We need the bottom plate of a drone's rear frame, 150 a year. It ties three arms to two rails and lies between rails and legs. Datum: the drone's centre, y aft, x left.

- Rails, 40 mm wide, at x ±140: 6 mm pins at y 289 and 305.
- Bulkhead, 2 mm sheet from rail to rail, at y 226 to 228: stands on the plate's front edge and is sealed to it.
- Leg sockets, 38 × 50 mm, clamp the plate to the rails at (±140, 238), M4 on 26 × 38 mm.
- Arm stubs: about (0, 406) aft, and (±144, 383.8) outward and 10° aft. Each: M4 on a 34 mm square, two 6 mm pins 34 mm apart across its axis.
- Cover posts: M4 at (±203, 335).
- Circuit board: M3 at (±34, 244), (±26, 313).
- Grommets: 20 mm at (-86, 249) and (-86, 275); 12 mm at (±100, 302).
- Cover rim: (±166, 275), (±235, 353), (±172, 412), (±98, 440), the last two bowed at 100 and 290 mm radius.

Side arms pull outward with 3.7 kN in plane. Spray comes from below.

Arm loads reach this plate through pins, in its own plane. I use 1.5 mm 7075-T6 sheet: 3.7 kN on two 6 mm pins is about 205 MPa bearing, under half of yield. It is laser-cut, the pin holes are drilled, and the edges are brushed before anodising.

The main edge stands at y 226, but the leg sockets reach forward to y 213. Two tabs, 40 mm wide, carry the plate over the whole of each socket, so the flange does not rock on an edge.

Behind, the outline follows the cover 6 mm inside its rim. The tail has the same bow, so the gap to the cover stays even.

Bolt holes are 4.5 mm for M4 and 3.4 mm for M3. The two 20 mm grommet holes lie side by side, with 6 mm of plate between them.

The part in OpenSCAD (millimetres):

```openscad
// Rear lower deck.

$fn = 96;

BOTH = [1, -1];
CLEAR_3 = 3.4;
CLEAR_4 = 4.5;
RAIL_X = 140;
RAIL_W = 40;
DECK_T = 1.5;
DECK_Y = 226;
NUT_PLATE = [36, 50];
NUT_PITCH = [26, 38];
LEG_Y = 238;
UPPER_NUT_Y = 297;
RAIL_GROMMET_Y = 262;
POLE_PITCH = 26;
POLES = [RAIL_GROMMET_Y - POLE_PITCH / 2, RAIL_GROMMET_Y + POLE_PITCH / 2];  // y of each pole's terminals and grommets
SMALL_GROMMET_D = 12;
GROMMET_D = 20;
SHEAR_PIN_D = 6;
RAIL_PINS_Y = [UPPER_NUT_Y - 8, UPPER_NUT_Y + 8];
POST_INSET = 12;
COVER_SIDE = 166;
COVER_END = 440;
COVER_PLAN = [[COVER_SIDE, 275], [235, 353], [172, 412], [98, COVER_END]];
COVER_BOWS = [100, 290];
SIDE_ROTOR = [860, 510];
END_ROTOR = 970;
REAR_SWEEP = 10;
// rotor, heading, arm length, stub length
ARMS = [[SIDE_ROTOR, REAR_SWEEP, 613, 115],
        [[0, END_ROTOR], 90, 488, 77],
        [[-SIDE_ROTOR.x, SIDE_ROTOR.y], 180 - REAR_SWEEP, 613, 115]];
STUB_MOUTH = -25;
STUB_BOLT_Y = 17;
STUB_BOLTS = [9, 43];
BOARD_Y = 275;
BOARD_SCREWS = [[-34, -31], [34, -31], [-26, 38], [26, 38]];
TERMINAL_X = 62;
LUG_REACH = 24;  // from the palm's hole to the barrel
RADAR_GROMMET = [100, 302];
DATA_GROMMET = [-100, 302];
CORNER_R = 12;
NUT_PLATE_R = 4;
ARC_STEPS = 32;

margin = COVER_SIDE - (RAIL_X + RAIL_W / 2);

function unit(v) = v / norm(v);
function left(v) = [-v.y, v.x];
function mirrored(half) = [for (i = [len(half) - 1 : -1 : 0]) [-half[i].x, half[i].y]];

// A counterclockwise outline, moved inward.
function inset(points, by) =
    let (n = len(points))
    [for (i = [0 : n - 1])
        let (a = points[(i + n - 1) % n], b = points[i], c = points[(i + 1) % n],
             m = left(unit(b - a)), k = left(unit(c - b)))
        b + (m + k) * by / (1 + m * k)];

// The arc that rounds corner b between a and c.
function arc(a, b, c, r) =
    let (u = unit(a - b), v = unit(c - b),
         half = acos(u * v) / 2,
         centre = b + unit(u + v) * r / sin(half),
         start = b + u * r / tan(half) - centre,
         from = atan2(start.y, start.x),
         turn = (left(b - a) * (c - b) > 0 ? 1 : -1) * (180 - 2 * half))
    [for (i = [0 : ARC_STEPS])
        centre + r * [cos(from + turn * i / ARC_STEPS), sin(from + turn * i / ARC_STEPS)]];

function rounded(points, radii) =
    let (n = len(points))
    [for (i = [0 : n - 1])
        each radii[i] == 0 ? [points[i]]
            : arc(points[(i + n - 1) % n], points[i], points[(i + 1) % n], radii[i])];

module pierce(spots, d) {
    for (at = spots) translate(at) circle(d = d);
}

// Places its children at the inner end of each of the three stubs.
module on_deck() {
    for (arm = ARMS)
        translate(arm[0]) rotate(arm[1])
            translate([STUB_MOUTH - arm[2] - arm[3], 0]) children();
}

module plan() {
    half = concat([[COVER_SIDE, DECK_Y - margin]], COVER_PLAN);
    radii = [0, CORNER_R, CORNER_R, COVER_BOWS[0] - margin, COVER_BOWS[1] - margin];
    polygon(rounded(inset(concat(half, mirrored(half)), margin),
                    concat(radii, [for (i = [len(radii) - 1 : -1 : 0]) radii[i]])));
    for (s = BOTH)
        translate([s * RAIL_X, LEG_Y])
            offset(r = NUT_PLATE_R)
                square([RAIL_W - 2 * NUT_PLATE_R, NUT_PLATE[1] - 2 * NUT_PLATE_R], center = true);
}

// Where the cover is screwed to its two posts, in the flanks.
flank = COVER_PLAN[1] - COVER_PLAN[0];
post = (COVER_PLAN[0] + 2 * COVER_PLAN[1]) / 3 + POST_INSET * left(unit(flank));

linear_extrude(DECK_T)
difference() {
    plan();
    pierce([for (at = BOARD_SCREWS) [at.x, BOARD_Y + at.y]], CLEAR_3);
    pierce([for (s = BOTH, sx = BOTH, sy = BOTH)
        [s * RAIL_X + sx * NUT_PITCH.x / 2, LEG_Y + sy * NUT_PITCH.y / 2]], CLEAR_4);
    pierce([for (s = BOTH) [s * post.x, post.y]], CLEAR_4);
    on_deck() pierce([for (x = STUB_BOLTS, s = BOTH) [x, s * STUB_BOLT_Y]], CLEAR_4);
    pierce([RADAR_GROMMET, DATA_GROMMET], SMALL_GROMMET_D);
    pierce([for (y = POLES) [-TERMINAL_X - LUG_REACH, y]], GROMMET_D);

    // shear pins
    on_deck() pierce([for (s = BOTH) [(STUB_BOLTS[0] + STUB_BOLTS[1]) / 2, s * STUB_BOLT_Y]], SHEAR_PIN_D);
    pierce([for (s = BOTH, y = RAIL_PINS_Y) [s * RAIL_X, y]], SHEAR_PIN_D);
}
```
